- Connects a servo's last gear, its position sensor and the user's horn. Torque 1.89 N m at stall.
- Datum: top of the gear's hub, z = 0.
- Hub: hardened, thin-walled, with a 25-tooth splined hole 5.69 mm over its crests, from z = 0 down to -6.85. A bearing ring lies at z = -7.05.
- Sensor: 3 mm acetal shaft with two flats 2.4 mm apart, rising from below to z = -4.45. It must follow without play and push in by hand.
- Horn: standard 25-tooth servo spline, 5.9 mm, socket floor at z = 4.75; held by an M3 screw that reaches z = -0.15.
- The shaft leaves through a fixed 6.4 mm hole.
- 50,000 a year, indoors.

Both ends want the same 25 teeth, so the shaft starts as drawn brass spline rod and no teeth are cut. It is turned to 11.6 mm long. Over the lower 6.85 mm the crests are topped from 5.9 to 5.7 mm for a light press in the thin hub, and the small step stops it on the hub's end.

The sensor's socket is broached 2.37 mm wide and 2.7 mm deep. That is 0.03 mm tight on the acetal flats, enough to remove play but still a hand push. A 2.35 mm hole runs right through and takes the broach's chips.

From the top it is tapped M3, 5.8 mm deep. That is the weakest section: 5.3 mm at the spline roots round a 3 mm thread has a torsion modulus of about 26 mm³, so 1,890 / 26 = 73 MPa of shear, which C360 brass bears.

CAD program (CadQuery, mm):

```python
"""Output shaft. Drawn spline rod whose teeth are topped to a seat in the gear's hub.

The solid's z = 0 is its lower end, 6.85 mm below the hub's top; names in _Z are heights in the servo.
"""

import math
import cadquery as cq

LEAD_IN = 0.3
M3_PILOT = 2.5
DRIVE_HORN_Z = 42
SOCKET_DEPTH = 3.2
MR106_WIDTH = 3
MR117_WIDTH = 3
LOW_BEARING_Z = 30.4
TOP_BEARING_Z = 37.45
RELIEF_H = 0.2
SPLINE_TEETH, SPLINE_D, SPLINE_ROOT = 25, 5.9, 5.3      # standard 25T servo spline
SPLINE_CREST = 0.3
GEAR_EDGE = 0.2
OUTPUT_Z = 30.7
OUTPUT_H = TOP_BEARING_Z + MR117_WIDTH - OUTPUT_Z
OUTPUT_RECESS = LOW_BEARING_Z + MR106_WIDTH - OUTPUT_Z
SHAFT_Z = OUTPUT_Z + OUTPUT_RECESS + RELIEF_H
SHAFT_L, SHAFT_SEAT_L, SHAFT_SEAT_D = DRIVE_HORN_Z + SOCKET_DEPTH - SHAFT_Z, OUTPUT_Z + OUTPUT_H - SHAFT_Z, 5.7
SHAFT_THREAD, SHAFT_HOLE = 5.8, 6.6
POT_SHAFT_D = 3
POT_FLATS = 2.4
POT_PRESS = 0.03                      # on the flats of its acetal shaft, which so follows the output without play
POT_SOCKET_L, POT_SOCKET_W, POT_SOCKET_R, POT_SOCKET_DEPTH = POT_SHAFT_D + 0.1, POT_FLATS - POT_PRESS, 0.3, 2.7
POT_SOCKET_PILOT = 2.35               # runs through, and takes the broach's chips
M3_D = 3


def polar(r, degrees):
    return r * math.cos(math.radians(degrees)), r * math.sin(math.radians(degrees))


def toothed(teeth, flank):
    """Corners of a ring of teeth; flank: radius and half angle, from root to tip."""
    tooth = [(r, -a) for r, a in flank] + flank[::-1]
    return [polar(r, k * 360 / teeth + a) for k in range(teeth) for r, a in tooth]


def spline_outline(inside, outside, play=0.0):
    """The V teeth of the spline between two diameters, with play on each flank."""
    share = lambda d: 0.88 - (0.88 - SPLINE_CREST) * (d - SPLINE_ROOT) / (SPLINE_D - SPLINE_ROOT)     # of the pitch that a tooth fills
    return toothed(SPLINE_TEETH, [(d / 2, share(d) * 180 / SPLINE_TEETH + math.degrees(2 * play / d)) for d in (inside, outside)])


# a piece apart from the gear, because the horn's spline ends too near the hub for a cutter to run out
seat, crest = SHAFT_SEAT_D / 2, SPLINE_D / 2
turned = (
    cq.Workplane("XZ")
    .polyline([(0, 0), (seat - LEAD_IN, 0), (seat, LEAD_IN), (seat, SHAFT_SEAT_L), (crest + LEAD_IN, SHAFT_SEAT_L),
               (crest + LEAD_IN, SHAFT_L - LEAD_IN - GEAR_EDGE), (crest - GEAR_EDGE, SHAFT_L), (0, SHAFT_L)])
    .close()
    .revolve(360, (0, 0), (0, 1))
)
# socket for the potentiometer's flats
socket = (
    cq.Workplane("XY")
    .rect(POT_SOCKET_L, POT_SOCKET_W)
    .extrude(POT_SOCKET_DEPTH)
    .edges("|Z")
    .fillet(POT_SOCKET_R)
)
shaft = (
    cq.Workplane("XY")
    .polyline(spline_outline(SPLINE_ROOT, SPLINE_D))
    .close()
    .extrude(SHAFT_L)
    .intersect(turned)
    .cut(socket)
    .faces("<Z")
    .workplane(origin=(0, 0, 0))
    .cskHole(POT_SOCKET_PILOT, POT_SOCKET_PILOT + 4 * LEAD_IN, 90)
    .faces(">Z")
    .workplane(origin=(0, 0, SHAFT_L))
    .cboreHole(M3_PILOT, M3_D, SHAFT_THREAD, SHAFT_HOLE)
)

result = shaft
```
